A customer's trolley, 210 mm long and made for the lower flange of an IPE 120 (64 x 6.3 mm), runs along this arm of a pillar jib crane and brings 300 kg of load and hoist up to 4.0 m from the pivot. The arm starts at a post's flat face, 41.3 mm from the pivot, where a 4 mm weld bead runs under its heel, and a tie holds it from above between 3.10 and 3.47 m from that face; at full load the crane's bending would tip a level track outward by 1.16%, and 1% is allowed, loaded or empty. Two angles with 38 mm legs stop the trolley at the tip on two M10 bolts, 56 mm apart, and an inner stop hangs beside the web on two M8 bolts, 55 mm apart, the inner one 137.5 mm nearer the pivot than the hook, to set the nearest hook from 200 to 475 mm; 300 a year.

The trolley settles the section. The nearest stock beam, in S355, is 120.65 mm high and 63.5 mm wide with 6.3 mm flanges, 0.5 mm narrower than the IPE 120. Between post and tie the load bends it with at most 2.94 kN x 3.1 m / 4 = 2.3 kN m, or 45 MPa on 51 cm³.

It is sawn about 4109 mm long, so its tip lies 4150 mm from the pivot. Half the trolley and the stop's leg need 4000 + 105 + 38 = 4143 mm.

The inner end is cut 0.35° off square, which lifts the tip by 25 mm, or 0.61%. The loaded track then falls outward by about 0.55% instead of 1.16%, an estimate to be tested. A 5 mm bevel at the heel clears the weld bead.

Seven 9 mm holes in the top flange, 55 mm apart and 18 mm from the web's middle, give the inner stop six positions and leave the trolley's flange whole. Two 11 mm holes through the web take the tip stops.

The part in build123d (millimetres):

```python
"""Beam. From the post along -x; its lower flange is the trolley's track (IPE 120)."""

import math
from build123d import *

REACH = 4000  # pivot to the outermost hook position
OVERHANG = 150  # from there to the tip
ARM_L = REACH + OVERHANG
WELD_LEG = 4  # of the weld bead under the beam's heel
POST_W = 82.55
BEAM_H = 120.65
BEAM_W = 63.5
BEAM_WEB = 4.4
BEAM_FLANGE = 6.3
BEAM_L = ARM_L - POST_W / 2
BEAM_RISE = 0.35  # degrees: the tip is welded 25 high, so that the track lies within 0.55% of level, empty or loaded
BEAM_SNIPE = WELD_LEG + 1  # off its heel, to clear that bead
STOP_HOLE = 11  # ISO 273, medium
STOP_PITCH = 56
STOP_EDGE = 17  # bolts to the tip
APPROACH = 200  # pivot to the hook, with the stop in the first two holes
TROLLEY_HALF = 105  # hook to the front of the trolley's wheel
INNER_STOP_PITCH = 55
INNER_STOP_STEPS = 5  # it comes in the last two holes: with the hook at 475, a hoist 300 x 240 clears the column through the whole swing
INNER_STOP_GAUGE = 18  # from the middle of the web, DIN 997
INNER_STOP_HOLE = 9  # ISO 273, medium
INNER_STOP_W = 25  # of its leg, and of the head under which the wheel runs
BUFFER = (25, 21, 20)  # across its foot, across its tip, high
INNER_STOP_FIRST = APPROACH - TROLLEY_HALF - BUFFER[2] - INNER_STOP_W / 2 - POST_W / 2  # from the post
INNER_STOP_HOLES = [(-INNER_STOP_FIRST - k * INNER_STOP_PITCH, INNER_STOP_GAUGE, BEAM_H / 2) for k in range(INNER_STOP_STEPS + 2)]

with BuildPart() as beam:
    with BuildSketch(Plane.YZ.offset(-BEAM_L)):
        Rectangle(BEAM_WEB, BEAM_H)
        with GridLocations(0, BEAM_H - BEAM_FLANGE, 1, 2):
            Rectangle(BEAM_W, BEAM_FLANGE)
    extrude(amount=ARM_L)
    split(bisect_by=Plane((0, 0, 0), z_dir=(-1, 0, -math.tan(math.radians(BEAM_RISE)))))
    split(bisect_by=Plane((-BEAM_SNIPE, 0, -BEAM_H / 2), z_dir=(-1, 0, 1)))
    with Locations(Plane.XZ * Pos(STOP_EDGE - BEAM_L, 0)):
        with GridLocations(0, STOP_PITCH, 1, 2):
            Hole(STOP_HOLE / 2)
    with Locations(*INNER_STOP_HOLES):
        Hole(INNER_STOP_HOLE / 2, BEAM_FLANGE)

result = beam.part
```
